At the end of a lifting boom a bracket carries the elbow and forearm and stays upright as the boom swings. This is one of its two equal upright sides.

Datum: the lower pin, with x pointing outward. Both pins are 25 in diameter, the upper one 150 above the lower. The sides' inner faces are 108 apart, and the boom's end, 102 wide at its pivot, moves between them. A back plate 12 thick and 108 wide closes the bracket, with its faces at x 40 and 52, from 23 below the datum to 127 above.

With the forearm straight ahead, each pin pulls or pushes with up to 5 kN a side. With it standing across, one side takes 9 kN up or down at the lower pin. Both sides' bores must line up. 120 a year.

S355 plate, 10 thick, laser cut, makes a flat side that welds straight to the back plate's edge.

The worst force is 9 kN at the lower pin. On the bore's wall it is 9000 / (25 x 10) = 36 MPa. The eye has a radius of 28, so 15.5 remains round the bore, and the two strips see 29 MPa. The upper eye has a radius of 25.

The outer edge ends at x 46, the middle of the back plate's thickness. That leaves a 6 mm step for a fillet weld over the full 150 of height.

Behind the pins the plate runs back to x -108 in a rounded lobe beside the boom.

Welding pulls the sides, so both bores are reamed afterwards, in line through the pair, and masked when the bracket is powder coated.

CAD program (build123d, mm):

```python
"""Bracket side, lying flat: the origin is on the lower pin, x points outward, y up, and z through the thickness."""

import math
from collections import namedtuple
from build123d import *

DOWN = (0, 0, -1)
LEAD = 0.5  # lead-in chamfer of the bores
Drilling = namedtuple("Drilling", "at along d depth through thread thread_depth pitch sink reamed", defaults=(False, 0, 0, 0, 0, False))


def reamed(points, along, d, depth, through=True):
    return [Drilling(p, along, d, depth, through, sink=d + 2 * LEAD, reamed=True) for p in points]


def on_face(points, z):
    return [(x, y, z) for x, y in points]


LINK_RISE = 150  # the upper pin over the lower
PIN_D = 25
BOOM_L = 1475
BRACKET_T = 10
ELBOW_X = BOOM_L + 130
ELBOW_Z = -23
HOUSING_BACK = 78
HOUSING_H = 150
BRACKET_BACK_T = 12
BRACKET_END = ELBOW_X - HOUSING_BACK - BRACKET_BACK_T / 2 - BOOM_L  # from the lower pin, as is the outline
BRACKET_OUTLINE = [(0, 0, 28), (BRACKET_END, ELBOW_Z, 0), (BRACKET_END, ELBOW_Z + HOUSING_H, 0), (0, LINK_RISE, 25), (-48, 160, -15), (-98, 135, 10), (-98, 62, 10)]
BRACKET_HOLES = reamed(on_face([(0, 0), (0, LINK_RISE)], BRACKET_T), DOWN, PIN_D, BRACKET_T)


def belt(circles):
    """The outline that runs counter-clockwise round circles (x, y, r): r 0 is a corner, a negative r a hollow."""
    runs, edges = [], []
    for (x0, y0, r0), (x1, y1, r1) in zip(circles, circles[1:] + circles[:1]):
        heading = math.atan2(y1 - y0, x1 - x0) + math.asin((r0 - r1) / math.dist((x0, y0), (x1, y1)))
        out = Vector(math.sin(heading), -math.cos(heading))
        runs.append((Vector(x0, y0) + out * r0, Vector(x1, y1) + out * r1))
    for (start, end), (following, _) in zip(runs, runs[1:] + runs[:1]):
        edges.append(Edge.make_line(start, end))
        if (following - end).length > 1e-6:
            edges.append(Edge.make_tangent_arc(end, end - start, following))
    return Face(Wire(edges))


def figure(points):
    return Face(Wire.make_polygon(points))


def half_section(points):
    """Points (radius, z) as a face to revolve about Z."""
    return figure([(r, 0, z) for r, z in points])


def drill(holes):
    """Cuts the holes from the piece that is being built; a blind one ends in the drill's point."""
    tools = []
    for h in holes:
        r, mouth = h.d / 2, max(h.d, h.thread) / 2
        points = [(0, 0), *([(h.sink / 2, 0), (mouth, h.sink / 2 - mouth)] if h.sink else [(mouth, 0)])]
        points += [(mouth, h.thread_depth), (r, h.thread_depth)] if 0 < h.thread_depth < h.depth else []
        points += [(points[-1][0], h.depth), (0, h.depth + (0 if h.through else 0.3 * h.d))]
        tools.append(Plane(h.at, z_dir=h.along).location * Solid.revolve(half_section(points), 360, Axis.Z))
    add(tools, mode=Mode.SUBTRACT)


with BuildPart() as side:
    extrude(belt(BRACKET_OUTLINE), amount=BRACKET_T)
    drill(BRACKET_HOLES)

result = side.part
```
